Design the output winding for the upper coil of a mains transformer: about 12 V without load at 0.142 V a turn, carrying 3.6 A at no more than 3 A/mm². It goes over an insulated block of 39.0 x 29.9 mm with 5.6 mm corners, between flanges 75.6 mm apart at their closest. The block's insulating barrier laps at the rear, which adds 0.25 mm there. Measure from the block's centre, without the lap. The winding may reach 18.9 mm above and below, and its turns must stay 4 mm off the flanges.

Both ends leave at the left flange, through a port at the front, 16.4 to 22.8 mm forward. A 0.2 mm film is available to go between layers, and a doubled cotton tape, 0.5 mm thick, anchors the finish from under the last turns. The finish wears a 3.2 mm sleeve and crosses the underside. The coil below has a similar sleeve there, 20.9 mm left of centre, and the two cannot pass face to face. We need 20,000 a year.

12 V at 0.142 V a turn gives 84 turns, or 11.9 V. Enamelled copper of 1.3 mm has 1.33 mm² of section and runs at 2.7 A/mm². It is wound directly on the coil in one length.

Two layers bring both ends back to the left flange. The inner one starts 33 mm left of centre, its enamel 4.1 mm from the flange, and runs to 32.5 mm on the right. There the wire climbs at the rear and returns at 1.4 mm pitch, just over its 1.37 mm enamelled diameter. Over both layers and the film the coil reaches 17.9 mm above and below.

The split is 45 turns inside and 39 outside. With 39, the sleeved finish lies about 25.1 mm left of centre, 4.2 mm from the sleeve below, so they pass side by side with 1 mm between them. Before the last 15 turns the pitch opens by 0.9 mm to let the tape's tail come up.

The model, in CadQuery:

```python
"""Upper secondary. The coil's axis is Z: the left flange is toward -Z, the front toward -X and the top toward +Y.

The wire is drawn from the left flange to the middle of the underside; the same length runs on from there, sleeved, to the port.
"""

from math import sqrt
import cadquery as cq

CORE_L = 120
YOKE = 20
LEG = 19
SHEETS = 54
STACKED = 0.52  # a sheet with its coat and burr; the stack is built to height, with a sheet more or less if the strip asks it
STACK = STACKED * SHEETS
FLANGE_T = 1.6
END_PLAY = 0.4
BORE_PLAY = 0.25
TUBE_WALL = 1.6
TUBE_R = 2
SPAN = CORE_L - 2 * (YOKE + END_PLAY + FLANGE_T)
TUBE_X, TUBE_Y = STACK / 2 + BORE_PLAY + TUBE_WALL, LEG / 2 + BORE_PLAY + TUBE_WALL
FINE_PITCH = 0.48
LAYERS = 6
BARRIER_T = 0.23
WRAPS = 3
WRAP_GAP = 0.02
FILM_T = 0.2
HEAVY = 1.37
PITCH = 1.4
TURNS, LEAD_R = 84, 2  # the inner layer makes up the count
FIRST_TURN, LAST_TURN = -33, 32.5  # both inner layers fill the same width
HAND, OUTER_TURNS, ANCHORED_TURNS = {"upper": 1, "lower": -1}, {"upper": 39, "lower": 36}, {"upper": 15, "lower": 9}
TAPE_T = 0.25
TAPE_GAP = 0.9
CORNER_X, CORNER_Y = TUBE_X - TUBE_R, TUBE_Y - TUBE_R
BUILD = LAYERS * FINE_PITCH
PLY = BARRIER_T + WRAP_GAP
PRIMARY_R = TUBE_R + BUILD
INNER_R = PRIMARY_R + WRAPS * PLY - WRAP_GAP + HEAVY / 2
FILM_R = INNER_R + (HEAVY + FILM_T) / 2
OUTER_R = FILM_R + (HEAVY + FILM_T) / 2
TAPE_LIFT = 2 * (TAPE_T + WRAP_GAP)
LEAD_AT = (-CORNER_X - INNER_R, -2)


def corner(k, r, hand=1, rear=PLY):
    """The k-th corner of a wrap of corner radius r: front top, rear top, rear bottom, front bottom. The barrier's lap lifts the rear."""
    sx, sy = [(-1, 1), (1, 1), (1, -1), (-1, -1)][k % 4]
    return sx * (CORNER_X + r) + rear * (sx > 0), hand * sy * (CORNER_Y + r)


def secondary_path(coil):
    """The wire's corners as (point, bend radius, advance along the coil): a lead, the inner layer to the right, the outer layer back."""
    hand, inner = HAND[coil], 4 * (TURNS - OUTER_TURNS[coil]) - 2
    corners = [(corner(k, INNER_R, hand), INNER_R, (LAST_TURN - FIRST_TURN) / inner) for k in range(inner)]
    corners.append(((corner(2, INNER_R)[0], corner(2, OUTER_R, hand)[1]), INNER_R, -PITCH / 4))
    for k in range(-1, 4 * OUTER_TURNS[coil] - 1):
        at_tape = k // 4 == OUTER_TURNS[coil] - ANCHORED_TURNS[coil] - 1
        x, y = corner(k, OUTER_R, hand)
        corners.append(((x - TAPE_LIFT * (x < 0), y), OUTER_R, -(PITCH + TAPE_GAP * at_tape) / 4))
    path, z = [(cq.Vector(*LEAD_AT, -SPAN / 2), 0, 0), (cq.Vector(*LEAD_AT, FIRST_TURN), LEAD_R, 0)], FIRST_TURN
    for point, r, advance in [*corners, ((0, y), 0, 0)]:
        path.append((cq.Vector(*point, z), r, advance))
        z += advance
    return path


coil = "upper"

path = secondary_path(coil)
edges, start = [], path[0][0]
for (here, r, advance), (after, _, _) in zip(path[1:], path[2:]):
    rise = cq.Vector(0, 0, advance)
    come, go = (here - start).normalized(), (after - here - rise).normalized()
    middle, end = here + (go - come) * (r * (1 - sqrt(0.5))) + rise * 0.5, here + go * r + rise
    edges += [cq.Edge.makeLine(start, here - come * r), cq.Edge.makeThreePointArc(here - come * r, middle, end)]
    start = end
edges.append(cq.Edge.makeLine(start, path[-1][0]))

result = (
    cq.Workplane("XY", origin=path[0][0].toTuple())
    .circle(HEAVY / 2)
    .sweep(cq.Wire.assembleEdges(edges), transition="transformed")
)
```
